This end piece carries a servo motor on its machine and holds the front bearing; 3,000 are needed a year, and sizes run back from the mounting face, with x across and z up from the shaft axis. The machine has a 60 H7 recess and four M5 threads on a 75 mm circle at 45°, screwed from the motor's side; the 17 x 35 x 10 bearing, which has its own lip seal, starts at 4 mm, followed by a 0.5 mm shim and a DIN 472 ring; the stator housing meets the piece at 23 mm with a 62 mm bore free for 5 mm, a 3 mm dowel at x 16.5, z -30.5, and four M4 tie screws at x ±30.5, z ±16.5, whose 7 x 3 mm heads seat at 6 mm; a 2 mm rivet of the rating plate enters the side at x 35, 11 mm back and at z -11. Winding ends 57.2 mm across reach forward to 22.7 mm, the bearing brings 356 N sideways and 150 N axially, and water jets must stay out.

Bearing seat, pilot and spigot must share one axis, and the rest is ribs and pockets. So the piece is poured in a steel die, treated to T6, and turned where it fits something.

The flange is 70 mm square and 9 mm thick. Behind it the corners step in to 22.2 mm from the axis, which leaves room for the M5 heads. A 3 mm lip stops the bearing in front, and a groove takes the retaining ring behind. The hub round the seat has about 3.5 mm of wall and stands on a 5 mm web with four ribs, which carry the 356 N outward.

Grooves 1.2 mm deep, in the bearing seat and on the spigot, take 1.5 mm O-rings. The spigot is bored to 57.6 mm to clear the winding, which leaves only 1.0 mm under its groove. The tie screws' heads lie in side notches, 3 mm below the mounting face.

CAD program (build123d, mm):

```python
"""Front shield."""

from functools import cache
from math import sqrt
from build123d import *

FRAME = 70
HALF = FRAME / 2
STOCK = 1  # on the poured castings' faces that are machined
LEAD_IN = 0.5
CLEARANCE = {2.5: 2.7, 3: 3.4, 4: 4.5, 5: 5.5}
FLANGE_THICK, FLANGE_CORNER = 9, 3.5
BOLT_CIRCLE = 75
BOLT_SEAT_D = 9.5  # milled behind the flange for an M5 socket head
PILOT_R, PILOT_HIGH, PILOT_INNER_R, PILOT_LEDGE_Y = 30, 2.5, 27.2, -1
DISH_R, DISH_FLOOR_R, DISH_Y = 25.8, 24, 2.5
LIP_R, LIP_OUTER_R, LIP_Y = 14.5, 17.8, 1
TIE_X, TIE_Z, TIE_SEAT_Y, TIE_NOTCH = 30.5, 16.5, 6, 7.6
MARK_X, MARK_Z, MARK_D, MARK_DEEP = 16.5, 29.7, 6, 0.2  # ejector pads
SHIELD_STEP, STEP_FILLET, SHIELD_DRAFT = 22.2, 4.3, 2
SHIELD_WEB_Y, SHIELD_HUB_R, SHIELD_HUB_Y, SHIELD_ROOM_R = 7.5, 21, 19, 28.4
SHIELD_RIB, SHIELD_RIB_Y, SHIELD_BORE_R, SHIELD_BORE_Y = 2.5, 14, 28.8, 21.5  # the bore clears the bobbins
BORE_R = 31
SPIGOT_R = 30.98
SPIGOT_LONG = 4.5
CLOCK_AT = (TIE_Z, -TIE_X)  # the dowel that clocks the spigot
GROOVE_DEEP = 1.2
GROOVE_WIDE = 2
GROOVE_FROM = 1.2
GROOVE_R = BORE_R - GROOVE_DEEP
BODY_Y = 23
DOWEL_D = 3
DOWEL_DEEP = 3.5
PLATE_Y = 56
PLATE_Z = -11
RIVET_SPAN = 90
RIVET_D = 2
RIVET_HOLE = 4.2
FRONT_BEARING = (17, 35, 10)
FRONT_BEARING_Y = 4
SEAT_SEAL_Y = 9  # the O-ring round the front bearing
SHIM = 0.5
BORE_RING_THICK = 1.5
SHIM_Y = FRONT_BEARING_Y + FRONT_BEARING[2]
BORE_RING = (18.5, 1.6)
BORE_GROOVE_Y = SHIM_Y + SHIM + BORE_RING_THICK - BORE_RING[1]
SIGNS = [(a, b) for a in (-1, 1) for b in (-1, 1)]
TIES = [(a * TIE_X, b * TIE_Z) for a, b in SIGNS]
BOLTS = [(a * BOLT_CIRCLE / sqrt(8), b * BOLT_CIRCLE / sqrt(8)) for a, b in SIGNS]
RIVETS_Y = [PLATE_Y + s * RIVET_SPAN / 2 for s in (-1, 1)]
DOWN = (Align.CENTER, Align.CENTER, Align.MAX)


def across(station, zero, way=1):
    """The plane across the axis at a station, on a piece whose origin is at station zero; it faces back (1) or forward (-1)."""
    return Plane((0, station - zero, 0), x_dir=(-way, 0, 0), z_dir=(0, way, 0))


def both(half):
    """A whole outline from its right half."""
    return half + [(-x, *rest) for x, *rest in reversed(half)]


def outline(plane, corners, grow=0):
    """A sketch through corners (x, y) or (x, y, radius), grown all round."""
    with BuildSketch(plane) as sketch:
        Polygon(*[c[:2] for c in corners], align=None)
        for x, y, *radius in corners:
            if radius:
                fillet(sketch.vertices().sort_by_distance((x, y, 0))[0], radius[0])
        if grow:
            offset(amount=grow)
    return sketch.sketch


def discs(plane, places, diameter):
    with BuildSketch(plane) as sketch:
        with Locations(*places):
            Circle(diameter / 2)
    return sketch.sketch


def pads(plane, places, long, wide, radius):
    with BuildSketch(plane) as sketch:
        with Locations(*places):
            RectangleRounded(long, wide, radius)
    return sketch.sketch


def square_section(half, corner):
    return both([(half - corner, -half, 1), (half, corner - half, 1), (half, half - corner, 1), (half - corner, half, 1)])


def groove_section(root_y):
    """A spigot's outside from its root, with the O-ring's groove and a lead-in."""
    start, end = root_y + GROOVE_FROM, root_y + SPIGOT_LONG
    return [(SPIGOT_R, root_y), (SPIGOT_R, start), (GROOVE_R, start), (GROOVE_R, start + GROOVE_WIDE), (SPIGOT_R, start + GROOVE_WIDE),
            (SPIGOT_R, end - LEAD_IN), (SPIGOT_R - LEAD_IN, end)]


@cache
def front_shield_casting():
    end = BODY_Y + SPIGOT_LONG + STOCK
    seat_r = FRONT_BEARING[1] / 2 - STOCK
    step = [(SHIELD_STEP, -HALF, 0.9), (SHIELD_STEP, -SHIELD_STEP, STEP_FILLET), (HALF, -SHIELD_STEP, 0.9)]
    with BuildPart() as casting:
        extrude(outline(across(FLANGE_THICK, 0, -1), square_section(HALF, FLANGE_CORNER)), FLANGE_THICK + STOCK, taper=1)
        extrude(outline(across(FLANGE_THICK, 0), both(step + [(x, -z, r) for x, z, r in reversed(step)])), BODY_Y + STOCK - FLANGE_THICK, taper=SHIELD_DRAFT)
        nose = -PILOT_HIGH - STOCK
        revolve(outline(Plane.XY, [(0, nose), (PILOT_R + STOCK, nose), (PILOT_R + STOCK + 0.2, 0), (BORE_R + STOCK + 0.25, BODY_Y), (BORE_R + STOCK, end),
                                   (0, end)]), Axis.Y)
        # the dish round the bearing's lip
        revolve(outline(Plane.XY, [(0, nose), (PILOT_INNER_R - STOCK, nose), (DISH_R, PILOT_LEDGE_Y), (DISH_FLOOR_R, DISH_Y, 1.5),
                                   (LIP_OUTER_R + 0.8, DISH_Y, 1.2),
                                   (LIP_OUTER_R - 0.2, LIP_Y - STOCK), (0, LIP_Y - STOCK)]), Axis.Y, mode=Mode.SUBTRACT)
        # the room for the end turns and the bearing's hub
        revolve(outline(Plane.XY, [(0, LIP_Y - STOCK), (LIP_R - STOCK - 0.3, LIP_Y - STOCK), (LIP_R - STOCK, FRONT_BEARING_Y + STOCK),
                                   (seat_r - 0.6, FRONT_BEARING_Y + STOCK), (seat_r, SHIELD_HUB_Y),
                                   (SHIELD_HUB_R, SHIELD_HUB_Y), (SHIELD_HUB_R + 0.6, SHIELD_WEB_Y, 2), (SHIELD_ROOM_R - 0.8, SHIELD_WEB_Y, 2),
                                   (SHIELD_ROOM_R, end), (0, end)]), Axis.Y, mode=Mode.SUBTRACT)
        with BuildSketch(across(SHIELD_WEB_Y - 1, 0)):
            with PolarLocations((SHIELD_HUB_R + SHIELD_ROOM_R) / 2, 4, 45):
                Rectangle(SHIELD_ROOM_R - SHIELD_HUB_R + 2, SHIELD_RIB + 1)
        extrude(amount=SHIELD_RIB_Y - SHIELD_WEB_Y + 1, taper=3)
        # notches for the tie screws' heads
        notches = [(x + (TIE_NOTCH / 2 if x > 0 else -TIE_NOTCH / 2), z) for x, z in TIES]
        extrude(pads(across(nose, 0), notches, 2 * TIE_NOTCH + 0.6, TIE_NOTCH + 0.6, TIE_NOTCH / 2 + 0.2), TIE_SEAT_Y - nose, taper=2, mode=Mode.SUBTRACT)
        extrude(discs(across(-STOCK, 0), [(a * MARK_X, b * MARK_Z) for a, b in SIGNS], MARK_D), STOCK + MARK_DEEP, taper=5, mode=Mode.SUBTRACT)
    return casting.part


def shield_front_profile():
    """What the lathe leaves of the flange side, from the outside in."""
    return [(PILOT_R, 0), (PILOT_R, LEAD_IN - PILOT_HIGH), (PILOT_R - LEAD_IN, -PILOT_HIGH), (PILOT_INNER_R, -PILOT_HIGH), (PILOT_INNER_R, PILOT_LEDGE_Y),
            (LIP_OUTER_R + 1, PILOT_LEDGE_Y), (LIP_OUTER_R + 1, LIP_Y), (LIP_R, LIP_Y), (LIP_R, FRONT_BEARING_Y + 1)]


seat_r, ring_y = FRONT_BEARING[1] / 2, BORE_GROOVE_Y
groove_r, groove = BORE_RING
end = BODY_Y + SPIGOT_LONG
with BuildPart() as shield:
    add(front_shield_casting())
    revolve(outline(Plane.XY, [(0, -5), (FRAME, -5), (FRAME, 0), *shield_front_profile(), (0, FRONT_BEARING_Y + 1)]), Axis.Y, mode=Mode.SUBTRACT)
    revolve(outline(Plane.XY, [(FRAME, BODY_Y), *groove_section(BODY_Y), (SHIELD_HUB_R, end), (SHIELD_HUB_R, end + 2), (FRAME, end + 2)]), Axis.Y,
            mode=Mode.SUBTRACT)
    extrude(discs(across(SHIELD_BORE_Y, 0), [(0, 0)], 2 * SHIELD_BORE_R), end - SHIELD_BORE_Y, mode=Mode.SUBTRACT)
    # bearing seat 35 H7 with the grooves of its retaining ring and O-ring
    revolve(outline(Plane.XY, [(0, FRONT_BEARING_Y), (seat_r, FRONT_BEARING_Y), (seat_r, ring_y), (groove_r, ring_y), (groove_r, ring_y + groove),
                               (seat_r, ring_y + groove),
                               (seat_r, SHIELD_HUB_Y - LEAD_IN), (seat_r + LEAD_IN, SHIELD_HUB_Y), (0, SHIELD_HUB_Y)]), Axis.Y, mode=Mode.SUBTRACT)
    with BuildSketch():
        with Locations((seat_r, SEAT_SEAL_Y)):
            Rectangle(2 * GROOVE_DEEP, GROOVE_WIDE)
    revolve(axis=Axis.Y, mode=Mode.SUBTRACT)
    extrude(discs(across(FLANGE_THICK, 0), BOLTS, BOLT_SEAT_D), BODY_Y, mode=Mode.SUBTRACT)
    with Locations(across(0, 0, -1)):
        with Locations(*BOLTS):
            CounterSinkHole(CLEARANCE[5] / 2, CLEARANCE[5] / 2 + LEAD_IN, FLANGE_THICK + 0.1, 90)
    extrude(discs(across(TIE_SEAT_Y, 0), TIES, CLEARANCE[4]), BODY_Y, mode=Mode.SUBTRACT)
    extrude(discs(across(BODY_Y, 0, -1), [CLOCK_AT], DOWEL_D), DOWEL_DEEP, mode=Mode.SUBTRACT)
    with Locations(Plane((HALF, RIVETS_Y[0], PLATE_Z), z_dir=(1, 0, 0))):
        Cylinder(RIVET_D / 2, RIVET_HOLE, align=DOWN, mode=Mode.SUBTRACT)

result = shield.part
```
